In a bag sealer, a moving bar presses two layers of film against a soft counter-face. That counter-face is your part.

Datum is the middle of the bar's heating band, with z up. The band is 5 mm high and reaches 170 °C; the bar presses it over its own length of 420 mm, and the band's ends run on to terminals beyond. A cold clamping rib in the same plane runs from z = -10 to -7 mm. Your seat is a groove in an aluminium beam, from z = -9.1 to +7.1 mm and 2 mm deep. Its floor is 26 mm from the parked bar.

The bar's cylinders run out of stroke at 25 mm, so the pad must stop the bar before that, under 322 N. Leave at least 18 mm open for the film, whose free end comes down from above and must not catch. 300 a year.

At 170 °C and with film that mustn't stick, silicone is the natural choice, at 40 Shore A so that it evens out the pressure. The section is the same all along, so it is extruded as strip and cut to 420 mm, the bar's length.

The pad is 6 mm thick: 2 mm sit glued in the groove and 4 mm stand proud. That leaves 20 mm for the film, and the bar stops after about 20.4 mm, with more than 4 mm of cylinder stroke in hand.

It is 16 mm high, from z = -9 to +7 mm. The flat front ends at +3 mm, so it backs the whole band and 2 mm of the rib. The pressure is 322 / (420 × 7) = 0.11 MPa.

Above the flat, the edge slopes back at 45 degrees until it meets the beam's face. A film end coming down slides over it.

The part in FreeCAD (millimetres):

```python
"""Pressure pad. Its upper edge slopes, so that the film's end slides past.

z = 0 is the middle of the heating band; x = 0 is the pad's front face, 20 mm from the parked band, and x runs into the beam.
"""

import FreeCAD as App
import Part
from FreeCAD import Vector

SEAM_L = 420
PAD_T = 6
PAD_Z = (-9, 7)
PAD_SINK = 2
PAD_SECTION = [(0, PAD_Z[0]), (PAD_T, PAD_Z[0]), (PAD_T, PAD_Z[1]), (PAD_T - PAD_SINK, PAD_Z[1]), (0, PAD_Z[1] - PAD_T + PAD_SINK)]

points = [Vector(x, -SEAM_L / 2, z) for x, z in PAD_SECTION]
section = Part.Face(Part.makePolygon(points + points[:1]))
pad = section.extrude(Vector(0, SEAM_L, 0))

result = pad
Part.show(result)
```
